A laser engraver's carriage rolls on two wheels above a rail and one below it, and this axle carries the lower wheel and sets its play. One M3 screw with a washer holds it to the carriage plate; the wheel sits on a 625 bearing (5 x 16 x 5 mm, inner ring 8.5 mm across its outside) whose near face must stand 4.5 mm from the plate, while the wheel's own near face is only 2.5 mm from it. A technician must be able to shift the wheel at least 0.3 mm up or down with a thin spanner, and a load of 50 N across the axle must not turn it back. Yearly need: 3,000.

Turning the axle about an off-centre screw moves the wheel without any further part. The 3.1 mm hole lies 0.4 mm off the axis, which gives 0.4 mm each way. More throw would cost strength: the 4.98 mm seat already has only 0.54 mm of wall on its thin side.

It is turned in 303 stainless, which cuts cleanly and needs no coating on the bearing seat. The 8 mm hexagon is 4 mm high, and 2.5 mm of it stand clear of the wheel for the spanner. A 7.5 mm step then carries the bearing at 4.5 mm and touches only its inner ring. The seat is 4.8 mm long in a 5 mm bearing, so the washer clamps the ring and not the axle's end.

At worst the load turns it with 50 x 0.4 = 20 N mm. The tight screw's friction, about 600 N mm, holds that.

CAD program (CadQuery, mm):

```python
"""X eccentric."""

from math import cos, radians
import cadquery as cq

BEARING_625 = (5, 16, 5, 8.5, 8.51)
SPACER_L = 4.5
THROW = 0.4

ECCENTRIC_AF, ECCENTRIC_STEP, AXLE_D = 8, (7.5, 0.5), BEARING_625[0] - 0.02
X_ECCENTRIC = (SPACER_L, 9.3)


def eccentric(shoulder, length):
    """A spanner turns it about its screw, which stays tight: the 0.6 N m of friction are 30 times what the wheel's load can turn."""
    step_d, step_h = ECCENTRIC_STEP
    return (
        cq.Workplane("XY")
        .polygon(6, ECCENTRIC_AF / cos(radians(30)))
        .extrude(shoulder - step_h)
        .faces(">Z").workplane(origin=(0, 0, 0))
        .circle(step_d / 2)
        .extrude(step_h)
        .faces(">Z").workplane(origin=(0, 0, 0))
        .circle(AXLE_D / 2)
        .extrude(length - shoulder)
        .faces(">Z").edges()
        .chamfer(0.3)
        .faces(">Z").workplane(origin=(-THROW, 0, 0))
        .hole(3.1)
    )


result = eccentric(*X_ECCENTRIC)
```
